- Holds a 35 mm ceramic mixing cartridge down on its seals in a tap's barrel. A householder must be able to undo it with an ordinary spanner.
- Heights from the cartridge's shoulder, which is 35 mm across. A 26 mm collar rises from it to 11 mm.
- The barrel has an M38 x 1.5 inside thread and ends at 10 mm.
- A domed cover then screws onto the same M38 thread, outside the barrel, and rests on the barrel's end. Above its thread it has 34.3 mm of room inside up to 21.5 mm, narrowing to 29.5 mm at 23.7 mm.
- Water lifts the cartridge with up to 600 N at proof pressure. Tightening torque is 10 N m.
- Dry and out of sight; 20,000 a year.

One thread does two jobs: its lower part clamps the cartridge, and what stands out of the barrel carries the dome.

The nut is turned from brass CW617N tube, its hexagon is milled, and it is tumbled. It needs no plating because the dome hides it. The M38 part is 16 mm long, so 6 mm stands clear of the barrel. At 10 N m the clamp is about 10 / (0.2 x 0.038) = 1.3 kN, twice the water's lift. Spread over the shoulder from 26.6 to 35 mm, that is 3.2 MPa on the cartridge.

The 26.6 mm bore clears the collar. On top is a hexagon 30 mm across flats and 4.5 mm high, beyond the barrel, where a spanner reaches it. Its full corners would measure 34.6 mm and foul the dome, so they are turned down to 33.5 mm. The hexagon's wall is 1.7 mm at the flats. Chamfers of 1 mm start the thread at both ends.

CAD program (CadQuery, mm):

```python
"""Lock nut."""

import math

import cadquery as cq

NUT_THREAD = 38
NUT_L = 16
NUT_BORE, NUT_CHAMFER = 26.6, 1
NUT_AF, NUT_CORNERS, NUT_HEX_L = 30, 33.5, 4.5  # the hexagon stands clear of the barrel, for a 30 mm spanner

barrel = (
    cq.Workplane("XY")
    .circle(NUT_THREAD / 2)
    .extrude(NUT_L)
    .edges("%CIRCLE")
    .chamfer(NUT_CHAMFER)
)

hexagon = (
    cq.Workplane("XY", origin=(0, 0, NUT_L))
    .polygon(6, NUT_AF / math.cos(math.pi / 6))
    .extrude(NUT_HEX_L)
    .intersect(
        cq.Workplane("XY", origin=(0, 0, NUT_L))
        .circle(NUT_CORNERS / 2)
        .extrude(NUT_HEX_L)
    )
)

nut = barrel.union(hexagon).faces(">Z").workplane(origin=(0, 0, 0)).hole(NUT_BORE)

result = nut
```
